Each leg of a small hanging robot is a thin tube below and a lead screw above. We need the piece that joins them. Zero is the tube's upper end, with up positive.

1. The tube is 9 mm outside and 7 mm inside.
2. The screw's 6 mm shoulder must stand at 40.5 mm. An M4 tail, 11 mm long, points down from it.
3. A ring magnet, 3 mm high and 6 mm across, lies round the tail and is gripped between shoulder and piece.
4. When the leg is drawn in too far, the piece must land on a flat face round a 7 mm hole. On one side that face is cut away from 2 mm off the axis outward. The magnet enters the hole.
5. Pull on the leg and force at the stop: 130 N at most. The motor's nut also tries to turn the screw in the piece, either way, with up to 0.12 N m.
6. The screw must be removable from the piece; the tube need not be.

Indoor use, 180 a year.

The magnet takes 3 mm of the 40.5 mm, so the collar stands 37.5 mm above the tube. It is turned from 6061-T6, which keeps the moving leg light.

Below, a plug 6.8 mm across and 15 mm long is bonded into the tube, with 0.1 mm all round for the adhesive. Its surface is π × 6.8 × 15 = 320 mm², so 130 N gives 0.4 MPa in the bond.

Above, an M4 thread 10 mm deep takes the 8 mm of tail that is left under the magnet. Medium-strength thread locker keeps the motor's 0.12 N m from unscrewing it, and still lets go to a spanner. But a piece that is round all over gives a spanner no hold and misses point 6. So the shank has two milled flats, 7 mm across, from 8 to 14 mm above the tube, where the metal is solid.

The head is 10 mm across. Inside its 0.3 mm chamfer it overlaps the 7 mm hole by 1.2 mm. With one side of the face cut away, about 20 mm² still bears, and 130 N gives 6.5 MPa. Between head and tube the shank is 8.5 mm and widens through a 4 mm taper.

Head and thread are turned first, then plug and shank with the far end on a centre. The flats are milled last.

CAD program (CadQuery, mm):

```python
"""Collar. Its shoulder lies on z = 0, on the tube's end."""

from math import radians, tan
import cadquery as cq

PITCH = {2.5: 0.45, 3: 0.5, 4: 0.7, 5: 0.8, 6: 1, 8: 1.25, 12: 1.75}  # ISO coarse threads
LEAD_IN = 0.3
COLLAR_L, COLLAR_HEAD_D, COLLAR_HEAD, COLLAR_TAPER, COLLAR_D = 37.5, 10, 6, 4, 8.5
COLLAR_TAP, COLLAR_DRILL = 10, 13
COLLAR_FLATS, COLLAR_FLAT_AT, COLLAR_FLAT_W = 7, 8, 6  # across the flats, their lower end and their width along the shank
TUBE_D = 9
TUBE_WALL = 1
PLUG_L = 15
GLUE_GAP = 0.2


def turn(points):
    """A round piece from its half section (radius, z), revolved about z."""
    return cq.Workplane("XZ").polyline(points).close().revolve(360, (0, 0), (0, 1))


def tapped_hole(size, thread, depth):
    """A blind hole from z = 0 downward, with the drill's point of 118 degrees; the thread is at its major diameter."""
    d = size - PITCH[size]
    return turn([(0, 0), (size / 2 + LEAD_IN, 0), (size / 2, -LEAD_IN), (size / 2, -thread), (d / 2, -thread),
                 (d / 2, -depth), (0, -depth - d / 2 / tan(radians(59)))])


PLUG_D = TUBE_D - 2 * TUBE_WALL - GLUE_GAP

neck = COLLAR_L - COLLAR_HEAD
collar = turn([(0, -PLUG_L), (PLUG_D / 2 - 0.5, -PLUG_L), (PLUG_D / 2, 0.5 - PLUG_L), (PLUG_D / 2, 0), (COLLAR_D / 2, 0), (COLLAR_D / 2, neck - COLLAR_TAPER),
               (COLLAR_HEAD_D / 2, neck), (COLLAR_HEAD_D / 2, COLLAR_L - LEAD_IN), (COLLAR_HEAD_D / 2 - LEAD_IN, COLLAR_L), (0, COLLAR_L)])
collar = collar.cut(tapped_hole(4, COLLAR_TAP, COLLAR_DRILL).translate((0, 0, COLLAR_L)))

flats = (
    cq.Workplane("XY", origin=(0, 0, COLLAR_FLAT_AT))
    .pushPoints([(s * (COLLAR_FLATS + COLLAR_D) / 2, 0) for s in (-1, 1)])
    .rect(COLLAR_D, COLLAR_D)
    .extrude(COLLAR_FLAT_W)
)
collar = collar.cut(flats)  # spanner flats, below the drilled hole

result = collar
```
